When the furnace lid shuts, something on it must work the safety switch in the base; when it opens, the heaters must go dead. Datum: the seam plane, z = 0, and the inner face of the lid's steel side wall, x = 0.

The switch has an upright slot, 16 mm along the wall and 4.5 mm across, centred at x = 14.5. Its mouth is at z = −4.5 and its floor at z = −18.5. It needs at least 9 mm of entry, and nothing may strike the floor. The lid swings about a line level with the seam, 364 mm behind the slot. The place is warm and dry. 100 a year.

The slot stands 14.5 mm off the wall, so the part is a Z: a 20 mm leg welded to the wall, a step across at z = 6.5, and a tongue down into the switch. A strip of DC01, 12 mm wide and 1.52 thick, gives that with two folds. It welds to the steel wall and is coated with it.

The tongue ends at z = −15.5. That is 11 mm into the slot, where 9 are needed, and 3 mm above the floor.

Clearance follows from the swing. On a 364 mm radius the tip shifts by less than 1 mm along the wall while it is in the slot, and the 12 mm tongue has 2 mm on each side. Across the slot it has 1.5 mm on each face, which is left for welding error and hinge play.

The model, in build123d:

```python
"""Switch striker. One leg is welded to the lid's side; the other is the tongue that enters the switch.

Drawn upside down: z runs down from the step's underside, which lies 6.5 above the seam. x = 0 is the middle of the slot, 14.48 from the wall.
"""

from build123d import *

T15 = 1.52
FUR_W = 600
WALL_X = FUR_W / 2 - T15
SWITCH_X = -284
SWITCH_ANGLE = (26, 36, 20)
TONGUE_W = 12
TONGUE_L = 22


def outline_of(points):
    """A face through points (u, v), or (u, v, radius) for a rounded corner."""
    with BuildSketch() as outline:
        with BuildLine():
            Polyline(*[p[:2] for p in points], close=True)
        make_face()
        for u, v, radius in (p for p in points if len(p) == 3):
            fillet(outline.vertices().sort_by_distance((u, v, 0))[0], radius)
    return outline.face()


def prism(points, start, end, plane=Plane.XY, mode=Mode.ADD):
    extrude(plane.offset(start) * outline_of(points), end - start, dir=plane.z_dir, mode=mode)


def folded(points, t, start, end, plane):
    """Bent sheet: one face runs through the points, and the metal lies to their left."""
    line = [Vector(p) for p in points]
    ways = [(b - a).normalized() for a, b in zip(line, line[1:])]
    near, far = [], []
    for p, a, b in zip(line, [ways[0], *ways], [*ways, ways[-1]]):
        q = p + Vector(-(a + b).Y, (a + b).X) * (t / (1 + a.dot(b)))
        radii = [(), ()] if a is b else [(2 * t,), (t,)] if a.cross(b).Z > 0 else [(t,), (2 * t,)]
        near.append((p.X, p.Y, *radii[0]))
        far.append((q.X, q.Y, *radii[1]))
    prism(near + far[::-1], start, end, plane)


wall = -WALL_X - SWITCH_X
with BuildPart() as p:
    folded([(-T15 / 2, TONGUE_L), (-T15 / 2, 0), (wall, 0), (wall, -SWITCH_ANGLE[2])], T15, -TONGUE_W / 2, TONGUE_W / 2, Plane.XZ)

result = p.part
```
